Please design the outer body of an industrial mains plug, the piece people hold. Distances run back from the plug's mouth.

In front is a nylon shroud. Its 50 mm collar ends at 41, with an open ring in its back from 39 to 41, between diameters of 38 and 45.5. Its 38 mm spigot has a groove from 41 to 43, 1.2 deep. Next comes a rigid PVC core, whose radius is 20.7 at 44.5, 13.5 at 57, 8 at 66.5 and 5.7 at 74. A 7 mm wide lug on the core stands out at 12 o'clock and ends at 74. The socket's lid drops behind it, so stay within 20 mm of the axis from there back. The cable's PVC sheath, 8.4 mm across, leaves the core at 74.

A hand pulls with up to 150 N, the cable with 80 N, and the cable is often bent sharply. The joint to the shroud must keep out splashes. We need 60,000 a year.

Sharp bending calls for a soft tail, and both the core and the sheath are PVC. I overmould plasticised PVC, 90 Shore A, which fuses to both. It does not bond to nylon, so the front fills the ring in the collar's back and shrinks into the spigot's groove.

The dome falls to a 14 mm neck, and a 25 mm finger flange stands behind it. The step offers about 337 mm², so a 150 N pull presses with 0.45 MPa. The skin is about 6 mm over the core's middle but only some 1.3 mm at the neck.

The body grips the bare sheath from 74 to 94.5: 80 N on 541 mm² is 0.15 MPa. The 17.5 mm tail has three slots, 1.5 wide, which close on the inside of a bend and leave 1.55 mm over the sheath. The mould parts through the lug, and the slots' bridges lie on that plane, top and bottom, so the steel pulls free. The price is a tail that bends more easily sideways.

The model, in OpenSCAD:

```openscad
// Plug body.

$fn = 96;

SIDE_DRAFT = 1.5;
PLAY = 0.1;
CHAMFER = 0.3;
EDGE = 0.5;
CABLE_D = 8.4;
PLUG_SHEATH_X = 66.5;
COLLAR_D = 50;
COLLAR_END = 41;
WALL = 2.2;
WEB_END = 39;
SPIGOT_D = 38;
SPIGOT_END = 49;
// the plug body shrinks into the first, the inner mould into the second
GROOVES = [COLLAR_END, 45];
GROOVE_W = 2;
GROOVE_DEPTH = 1.2;
// IEC 60309-2: the socket's lid hooks behind it, at 12 h
LUG_W = 7;
LUG_X = 74;
LUG_TOP = 30;
LUG_TIP_L = 2.5;
LUG_FOOT = [63, 15];  // x, z
LUG_KNEE = [67, 17];
INNER = [[44, 19], [44.5, 20.7], [49.5, 20.5], [50.7, 19], [51, 15.5], [57, 13.5], [66.5, 8], [LUG_X, 5.7]];  // x, radius
DOME = [[COLLAR_END, 24], [44, 23.9], [53, 21.5], [64, 16], [72.5, 7.5]];  // x, radius
DOME_TANGENTS = [[1.00660, 0.03555], [0.99135, -0.10174], [0.94408, -0.35858], [0.82046, -0.56385], [0.57645, -0.85223]];
DOME_STEPS = 10;  // facets between two points of the dome
NECK_D = 14;
NECK_END = 78;
FINGER_D = 25;
FINGER_X = 80;
FINGER_END = 81.5;
PLUG_TAIL_D = 17.5;
PLUG_END = 94.5;
PLUG_SLOTS = [85, 88, 91];
PLUG_SLOT_W = 1.5;
SLOT_ROOT_D = 11.5;
BRIDGE_W = 3.5;
TAIL_D = 17.5;
EPS = 0.01;

// A point of the smooth curve from a to b, with tangents ta and tb, at u = 0..1.
function curve_point(a, b, ta, tb, u) =
    a * (1 + 2 * u) * pow(1 - u, 2)
    + b * u * u * (3 - 2 * u)
    + norm(b - a) * (ta * u * pow(1 - u, 2) - tb * u * u * (1 - u));

// A solid of revolution about x, from a profile in (x, radius).
module turned() {
    rotate([0, 90, 0])
        rotate_extrude()
            mirror([1, 0])
                rotate(90)
                    children();
}

// Profile of a rod along x.
module rod(d, start, end) {
    translate([start, -d / 2])
        square([end - start, d]);
}

// A slot round a cable tail, broken by two bridges.
module relief_slot(x, width) {
    root = (width - CHAMFER) / 2;
    rim = TAIL_D / 2 + 1;
    difference() {
        turned()
            polygon([
                [x - root, SLOT_ROOT_D / 2],
                [x - width / 2, rim],
                [x + width / 2, rim],
                [x + root, SLOT_ROOT_D / 2]
            ]);
        translate([x, 0, 0])
            rotate([90, 0, 90])
                linear_extrude(2 * width, center = true)
                    scale([1, 2 * TAIL_D / BRIDGE_W])
                        circle(d = BRIDGE_W);
    }
}

module collar_recess() {
    polygon([
        [WEB_END, 0],
        [WEB_END, COLLAR_D / 2 - WALL - PLAY],
        [COLLAR_END, COLLAR_D / 2 - WALL],
        [COLLAR_END, 0]
    ]);
}

// The spigot, with two ring grooves that lock and seal the two shots.
module spigot_outside() {
    rib = SPIGOT_D / 2;
    root = rib - GROOVE_DEPTH;
    polygon([
        [WEB_END - EPS, 0],
        [WEB_END - EPS, rib + PLAY],
        [WEB_END, rib + PLAY],
        for (x = GROOVES)
            each [[x, rib], [x + PLAY, root], [x + GROOVE_W - PLAY, root], [x + GROOVE_W, rib]],
        [SPIGOT_END, rib],
        [SPIGOT_END, 0]
    ]);
}

module inner_mould_outside() {
    polygon([[INNER[0][0], 0], each INNER, [LUG_X, 0]]);
}

// The lug is of the hard inner shot, and stands out through the soft one.
module lug() {
    draft = LUG_W / 2 * tan(SIDE_DRAFT);
    tip = [LUG_X - LUG_TIP_L, LUG_TOP];
    behind_foot = LUG_KNEE + 3 * (LUG_FOOT - LUG_KNEE);
    above_tip = LUG_KNEE + 3 * (tip - LUG_KNEE);
    rotate([90, 0, 0])
        difference() {
            // block, narrower towards both sides
            hull()
                for (side = [-1, 0, 1])
                    translate([0, 0, side * (LUG_W - EPS) / 2])
                        linear_extrude(EPS, center = true)
                            offset(delta = -abs(side) * draft)
                                translate([LUG_FOOT[0], 0])
                                    square([LUG_X - LUG_FOOT[0], LUG_TOP]);
            // hollow over the rounded knee, a half at a time, wider towards both sides
            for (side = [-1, 1])
                hull()
                    for (end = [0, 1])
                        translate([0, 0, side * end * LUG_W / 2])
                            linear_extrude(EPS, center = true)
                                offset(r = LUG_TIP_L + end * draft)
                                    offset(delta = -LUG_TIP_L)
                                        polygon([
                                            LUG_KNEE,
                                            behind_foot,
                                            [behind_foot[0], above_tip[1]],
                                            above_tip
                                        ]);
        }
}

module dome() {
    last = len(DOME) - 1;
    polygon([
        [COLLAR_END, 0],
        for (i = [0 : last - 1], k = [0 : DOME_STEPS - 1])
            curve_point(DOME[i], DOME[i + 1], DOME_TANGENTS[i], DOME_TANGENTS[i + 1], k / DOME_STEPS),
        DOME[last],
        [NECK_END, NECK_D / 2],
        [NECK_END, 0]
    ]);
}

// The finger grip and the cable tail, with rounded edges.
module grip_and_tail() {
    start = DOME[len(DOME) - 1][0];  // inside the neck
    neck = [NECK_END, NECK_D / 2];
    rim = [FINGER_X, FINGER_D / 2];
    chord = rim - neck;
    hollow = (neck + rim) / 2
        + [-chord[1], chord[0]] / norm(chord) * sqrt(pow(FINGER_D / 2, 2) - pow(norm(chord) / 2, 2));
    offset(r = -EDGE, $fn = 32) offset(delta = EDGE)
        offset(r = EDGE, $fn = 32) offset(delta = -EDGE)
            difference() {
                polygon([
                    [start, 0],
                    [start, FINGER_D / 2],
                    [FINGER_END, FINGER_D / 2],
                    [FINGER_END + EDGE, PLUG_TAIL_D / 2],
                    [PLUG_END - EDGE, PLUG_TAIL_D / 2],
                    [PLUG_END, CABLE_D / 2],
                    [PLUG_END, 0]
                ]);
                translate(hollow)
                    circle(d = FINGER_D, $fn = 192);
            }
}

module plug_body_outside() {
    dome();
    grip_and_tail();
}

difference() {
    turned()
        difference() {
            union() {
                plug_body_outside();
                collar_recess();
            }
            spigot_outside();
            rod(CABLE_D, PLUG_SHEATH_X, PLUG_END + EPS);
            inner_mould_outside();
        }
    lug();
    for (x = PLUG_SLOTS)
        relief_slot(x, PLUG_SLOT_W);
}
```
